A pushrod has to swing a drone's hollow wing flap from 0 to 35 degrees down, and this part gives it a lever; 200 a year, in the open air. Measured from the hinge axis, aft along the flap's flat top and square to it, the rod's M3 ball, 7 mm long and screwed against the lever's side, is 25.4 mm aft and 38.8 mm below, and pulls with up to 200 N along the flap's underside. The top sheet's inner face is 0.9 mm above the axis; the underside, 0.7 mm thick, is 34.7 mm below it at the hinge and rises aft at 15.7 degrees, and its front edge, 36.6 mm aft, must stay whole. A 2 mm plywood rib inside the flap stands beside the lever.

The lever has to reach the inside of a thin shell without loading the shell, so it is a flat plate glued to the rib. I cut it by laser from 3 mm 6061-T6 and tap the M3 hole for the ball's screw directly in it.

Inside the flap the plate is 22 mm wide and reaches up to the top sheet, which gives it a broad glue face on the rib. It starts 4 mm behind the front edge, so its slot leaves that edge whole. Outside, it rakes forward to the ball and ends in a 4 mm radius.

The ball is about 11 mm off the underside. Bending where the plate comes out is 200 N x 11 mm / 260 mm³ = 8 MPa. The ball loads the lever harder outside: its middle lies 5 mm beside the plate's, so the pull also bends the plate flatwise, where the M3 hole leaves 5 mm of its 8 mm width. That is 200 N x 5 mm / 7.5 mm³ = 133 MPa, and 13 MPa of straight pull on top. The hard spot is the neck just under the flap, where the lever is only 6.7 mm wide and its middle 5.2 mm off the line of pull: 200 N x 5 mm / 10 mm³ = 100 MPa flatwise, 200 N x 5.2 mm / 22 mm³ = 47 MPa edgewise and 10 MPa of straight pull make 157 MPa, 57% of the 276 MPa at which 6061-T6 yields. A 2 mm plate would reach 290 MPa and bend, so strength needs the 3 mm as much as the M3 thread does.

The part in OpenSCAD (millimetres):

```openscad
// Flap horn. x runs aft and y up, square to the flap's flat top; the origin lies on that top's outer face, 1.5 mm above the hinge axis.

$fn = 96;

INNER_SKIN = 0.9;  // the wing between pod and booms
LID = 0.6;
BOND = 0.1;  // glue lines: between cut faces,
FILLED_BOND = 0.15;  // and against a curved or free-formed face
DRAFT = 3;
ROOT_CHORD = 600;
EDGE = 1.2;  // half the thickness of a trailing edge
// where the straight rear part of the aerofoil begins: share of the chord and height, in percent
WING_UPPER = [70, 7.2];
WING_LOWER = [35, 3.1];
FLAP_CHORD = 117;
KNUCKLE = 1.5;
HINGE_GAP = KNUCKLE + FILLED_BOND;
HATCH_PLATE = 1.6;
HORN = 3;
HORN_TIP = 4;
HORN_DROP = 11;
travel = 35;  // degrees away from the lid
horn_aft = 14;

// Slope of the straight rear part of an aerofoil, against the chord.
function slope(start) =
    (start[1] * ROOT_CHORD / 100 - EDGE) / (ROOT_CHORD * (1 - start[0] / 100));

lid_angle = atan(slope(WING_UPPER));
far_angle = lid_angle + atan(slope(WING_LOWER));  // between the lid and the face opposite
far_end = [FLAP_CHORD / cos(lid_angle) + 2 * EDGE * sin(lid_angle), -2 * EDGE * cos(lid_angle)];
wall = lid_angle + DRAFT;  // angle of the fixed wall ahead of the hinge
bevel = wall + travel + DRAFT;

// Height of the far face.
function depth(aft) = far_end[1] + (aft - far_end[0]) * tan(far_angle);

// The edge between bevel and far face.
ridge = (HINGE_GAP - (depth(0) + KNUCKLE) * sin(bevel))
    / (cos(bevel) + tan(far_angle) * sin(bevel));

// The ball on the horn, set out along and square to the far face.
inward = [-sin(far_angle), cos(far_angle)];
rearward = [cos(far_angle), sin(far_angle)];
skin = [0, depth(0) + INNER_SKIN + BOND - HATCH_PLATE / 2];
ball = skin + rearward * (horn_aft - (skin + [0, KNUCKLE]) * rearward) - inward * HORN_DROP;

front = ridge + 4;
back = ridge + 26;
top = -LID - BOND;
roots = [[front, depth(front) - 2.5], [back, depth(back) - 2.5]];

// The point on the horn's tip, turned from the direction of a root.
function flank(root, turn) =
    let (angle = atan2(root[1] - ball[1], root[0] - ball[0]) + turn)
    ball + HORN_TIP * [cos(angle), sin(angle)];

linear_extrude(HORN)
    difference() {
        union() {
            polygon([
                [front, top], roots[0], flank(roots[0], 75), ball,
                flank(roots[1], -75), roots[1], [back, top]
            ]);
            translate(ball) circle(HORN_TIP);
        }
        translate(ball) circle(3 / 2);  // M3
    }
```
